Disposable tip for samples of 0.5 to 10 µL, the only thing that touches the liquid. Each pipette ships with eight, so 48,000 a year.

Heights run down from the tip's top face. The pipette's cone is 3.1 mm across its end and widens 0.07 mm per mm for 8 mm. It should seal with its end 4 to 5 mm inside, when pressed in with only 4.7 to 6.4 N. Tips sit side by side at 9 mm pitch.

To drop the tip, a plate with a 4.3 mm hole round the cone pushes on the top face with about 4 N.

In the rack the tip hangs in a 4.0 mm hole, with its top 4 to 5 mm above the rack's plate, and may reach at most 35 mm below it. It must reach at least 25 mm below, to get to the bottom of a well. The sample must stay well away from the cone. Tips may be autoclaved at 121 °C before use, and are then thrown away.

Medical polypropylene stands the autoclave, is clear enough to show the sample, and yields a little on the cone, which makes the seal.

The bore has the cone's own taper and is 3.4 mm at the mouth, so the cone goes in (3.4 − 3.1) / 0.07 = 4.3 mm. Round the mouth, a 5.7 mm collar gives the ejector plate a ring 0.7 mm wide. A shoulder 4.4 mm down rests on the rack; below it the tip is 3.9 mm across and passes the hole.

The tip is 32 mm long, with an orifice of 0.44 mm. The lowest 11 mm hold 8 µL, so 10 µL rise about 12 mm and stay some 15 mm below the cone.

The inside narrows all the way down. One tapered core pin can therefore form it, butting against the cavity at the orifice, and no seam crosses the sealing bore. Below the shoulder the wall is about 0.4 mm, thinning to 0.28 at the end.

The model, in OpenSCAD:

```openscad
// Tip. Tip 10, from the collar's top face at z = 0; its shoulder stands on a rack's 4.0 hole.

$fn = 96;

CONE_TAPER = 0.07;
CONE_L = 8;
TIP_L = 32;
TIP_BORE = 3.4;
TIP_COLLAR_D = 5.7;

r = TIP_COLLAR_D / 2;
seat = (TIP_BORE - CONE_TAPER * CONE_L) / 2;

// A solid of revolution about Z, from [radius, z] points.
module turned(points) {
    rotate_extrude()
        polygon(points);
}

turned([
    [TIP_BORE / 2, 0], [r, 0], [r, -0.8], [r - 0.35, -0.8],
    [r - 0.4, -2.8], [r - 0.55, -2.8], [r - 0.57, -4.4], [1.95, -4.4],
    [1.85, -CONE_L], [1.72, -10.5], [1.05, -21], [0.5, -TIP_L],
    [0.22, -TIP_L], [0.7, -21], [1.33, -10.5], [seat, -CONE_L]
]);
```
